A robot's emergency stop, main switch and charging socket need a common carrier in its end wall. Datum: the middle of the wall's inner face, outward positive.

- The wall is 20 mm thick, with a window 110 × 50 mm, corners 7 mm. Inner slots at heights ±20 take M6 screws in nuts 14 mm long; the window interrupts the slots.
- Stop button: 16 mm body, panel up to 3.5 mm thick. Its 30 mm head stands 13 to 27 mm in front of the panel. The whole head must be outside the wall, yet behind the tracks' front at 37.7 mm.
- Rocker switch: hole 23 mm, bezel 26, panel 0.8 to 2.5 mm thick.
- Charging socket: 12 mm thread, flange behind the panel.
- A palm hits the button with 100 N.
- It is fitted from inside, where the wall is 80 mm high.
- 10 a year.

The stop button decides the depth. For its head to start outside the 20 mm wall, the panel's front must stand at least 7 mm into the window; to stay behind the tracks, at most 10.7 mm. I set it at 9 mm, so the head runs from 22 to 36 mm.

A flange of 146 × 62 × 5 mm therefore lies on the inner face and carries a boss of 109.6 × 49.6 mm, with 0.2 mm of play all round in the window. The boss is hollowed from behind to a 2 mm front, which suits all three devices. A palm's 100 N across the 44 mm hollow, taken on a strip as wide less the button's 16.2 mm hole and held at both edges, gives 0.55 N m and about 30 MPa.

The button is in the middle, with the other two 36 mm to either side, clear of its head. The M6 screws are at ±64 mm, where their nuts still find whole slot beside the window.

At ten a year it is milled from 6061-T6 plate in two set-ups: the hollow from the back, then the boss.

CAD program (CadQuery, mm):

```python
"""Switch panel. Origin on the far end profile's inner face, +z outward; a hollow boss stands in the profile's window."""

import cadquery as cq

SIDES = (1, -1)  # left, right
CLEAR = {3: 3.4, 4: 4.5, 5: 5.5, 6: 6.6, 10: 10.5}
LEAD_IN = 0.5
INNER_SLOT_Z = 20
WINDOW_W, WINDOW_H, WINDOW_R = 110, 50, 7  # for the switch panel
PANEL_W, PANEL_H, PANEL_T, PANEL_R, PANEL_SCREW_Y = 146, 62, 5, 4, 64
PANEL_BOSS_H, PANEL_PLAY, PANEL_WALL, PANEL_FLOOR = 9, 0.2, 3, 2  # the boss lifts the whole stop button's head out of the frame, and leaves it just behind the tracks' front
STOP_HOLE, SWITCH_Y, CHARGER_Y, CHARGER_HOLE = 16.2, 36, -36, 12.2
ROUND_ROCKER_SWITCH_HOLE = 23  # hole in the panel
PANEL_HOLES = [(s * PANEL_SCREW_Y, a * INNER_SLOT_Z) for s in SIDES for a in SIDES]
PANEL_CUTOUTS = (((0, 0), STOP_HOLE), ((SWITCH_Y, 0), ROUND_ROCKER_SWITCH_HOLE), ((CHARGER_Y, 0), CHARGER_HOLE))
PANEL_BOSS = (WINDOW_W - 2 * PANEL_PLAY, WINDOW_H - 2 * PANEL_PLAY, WINDOW_R)  # length, width, corner
PANEL_HOLLOW = (WINDOW_W - 2 * PANEL_WALL, WINDOW_H - 2 * PANEL_WALL, WINDOW_R)


def rounded_block(length, width, corner, z, height):
    return (
        cq.Workplane("XY", origin=(0, 0, z))
        .rect(length, width)
        .extrude(height)
        .edges("|Z")
        .fillet(corner)
    )


plate = rounded_block(PANEL_W, PANEL_H, PANEL_R, -PANEL_T, PANEL_T)
boss = rounded_block(*PANEL_BOSS, 0, PANEL_BOSS_H).faces(">Z").edges().chamfer(LEAD_IN)
hollow = rounded_block(*PANEL_HOLLOW, -PANEL_T, PANEL_T + PANEL_BOSS_H - PANEL_FLOOR)

panel = (
    plate.union(boss)
    .cut(hollow)
    .faces(">Z")
    .workplane(origin=(0, 0, 0))
    .pushPoints(PANEL_HOLES)
    .hole(CLEAR[6])
)
for centre, d in PANEL_CUTOUTS:
    panel = panel.pushPoints([centre]).hole(d)

result = panel
```
